A plastic knob holds a 3 mm steel push pin that locks a clutch below it. The pin takes up to 60 N sideways just under the knob's boss, and the plastic alone should not guide it there. Design the guide.

Measure upward from the boss's lower face. The boss has a 5.0 mm bore, open at that face. The pin slides 2.5 mm. Around the pin, above your part, stands a return spring 4.3 mm outside, which rests on your part and presses with up to 11 N. The pin's collar holds the spring's upper end at 11.7 mm at rest and 9.2 mm when pressed. The spring is solid at 4.0 mm and must not get there.

The part goes in last, from below, and must stay in against the spring. One for each knob, 1,500 a year.

A plain brass ring serves as both guide and spring seat. In C360 it is knurled, drilled and parted off in one chucking.

The outside is 5.1 mm over the knurl, 0.1 mm more than the bore. It is set in hot, so that the plastic flows into the knurl and holds it against the 11 N. The hole is 3.1 mm, which leaves the pin 0.05 mm each side.

Length is a trade between guiding and spring room. At 4 mm the pressed spring is 9.2 - 4 = 5.2 mm long, 1.2 mm above solid. A 5 mm bush would leave only 0.2 mm. Over 4 mm, the 60 N gives an average pressure of 60 / (3 x 4) = 5 MPa, which is low for brass.

The lower end sits flush with the boss, as close to the side load as it can be. The 1 mm wall gives the spring a full seat.

CAD program (build123d, mm):

```python
"""Pin bush. Drawn plain, at its size over the knurl; guides the push pin at the lower face of the knob's boss, and seats its spring"""

from build123d import *

PIN_D = 3
SLEEVE_D = 5
SLEEVE_L = 4
STANDING = (Align.CENTER, Align.CENTER, Align.MIN)
SLEEVE_OUTSIDE, SLEEVE_BORE = SLEEVE_D + 0.1, PIN_D + 0.1
d = SLEEVE_OUTSIDE
inner = SLEEVE_BORE
h = SLEEVE_L

with BuildPart() as p:
    Cylinder(d / 2, h, align=STANDING)
    Cylinder(inner / 2, h, align=STANDING, mode=Mode.SUBTRACT)

result = p.part
```
